- Job: the fixed end stop for the base axis of a robot arm. It must survive a runaway undamaged.
- Datum: the vertical base axis and a flat pad on the grey iron base plate. The pad is 59 mm wide, reaches out to 116 mm from the axis, and has 23 mm of iron under it.
- A soft steel finger on the turning part sweeps past at 97 to 117 mm radius. It is 15 mm wide, with a 6 mm pad on each flank, and its tip is 20 mm above the base pad.
- The finger is to be caught no higher than 40 mm above the pad. There it bends at 8 to 13 kN, from either side.
- At zero the finger stands opposite the block. The arm works to 165 degrees each way.
- Keep inside 95 to 118 mm radius; a reducer flange turns within.
- Dusty welding cell, 400 a year.

The finger is the part that gives, so the block must stay elastic at 13 kN. I make it an upside-down T: a foot of 54 x 16 x 10 mm and a post 20 mm wide that rises to the permitted 40 mm.

At the post's root the lever is 30 mm, so the stress is 13,000 x 30 / (16 x 20² / 6) = 366 MPa. Mild steel would yield. 42CrMo4, hardened and tempered to 36 HRC, has ample reserve, and a 3.5 mm radius eases the corner.

The post's width also sets the stop angle. Half the post, half the finger and one pad add up to 23.5 mm at 107 mm radius, or 12.7 degrees, so contact comes at about 167.

Two M8 screws 40 mm apart hold the foot. Tipping about its end loads the far one with 13 x 40 / 47 = 11 kN. An 8 mm dowel in the middle takes the sideways blow. The profile is milled from bar, which needs no tooling.

CAD program (CadQuery, mm):

```python
"""Stop block. The origin is the middle of the foot's underside, on the pad, 106 mm out from the base axis; y points to that axis, z up."""

import cadquery as cq

CLEAR = {3: 3.4, 4: 4.5, 5: 5.5, 6: 6.6, 8: 9, 10: 11, 12: 13.5, 14: 15.5}
STOP_FOOT = (54, 16, 10)
STOP_POST = (20, 40)
STOP_ROOT = 3.5
STOP_SCREWS = 40
STOP_DOWEL = (8, 9)  # takes the blow off the screws: diameter, depth in the block


def reamed_hole(d, depth):
    """A blind reamed hole that goes up from the origin, with its deeper drilled core and drill point."""
    r, core, deep = d / 2, (d - 0.2) / 2, depth + 1.5
    return (
        cq.Workplane("XZ")
        .polyline([(0, -1), (r, -1), (r, depth), (core, depth), (core, deep), (0, deep + 0.6 * core)])
        .close()
        .revolve(360, (0, 0), (0, 1))
    )


# A post on a foot
foot = cq.Workplane("XY").box(*STOP_FOOT, centered=(True, True, False))
post = cq.Workplane("XY").box(STOP_POST[0], STOP_FOOT[1], STOP_POST[1], centered=(True, True, False))
root = cq.selectors.BoxSelector(
    (-STOP_POST[0] / 2 - 1, -1, STOP_FOOT[2] - 1),
    (STOP_POST[0] / 2 + 1, 1, STOP_FOOT[2] + 1),
)
block = foot.union(post).edges("|Y").edges(root).fillet(STOP_ROOT)

# Screws and dowel, from the underside
block = (
    block.faces("<Z")
    .workplane(origin=(0, 0, 0))
    .pushPoints([(-STOP_SCREWS / 2, 0), (STOP_SCREWS / 2, 0)])
    .hole(CLEAR[8])
    .cut(reamed_hole(*STOP_DOWEL))
)

result = block
```
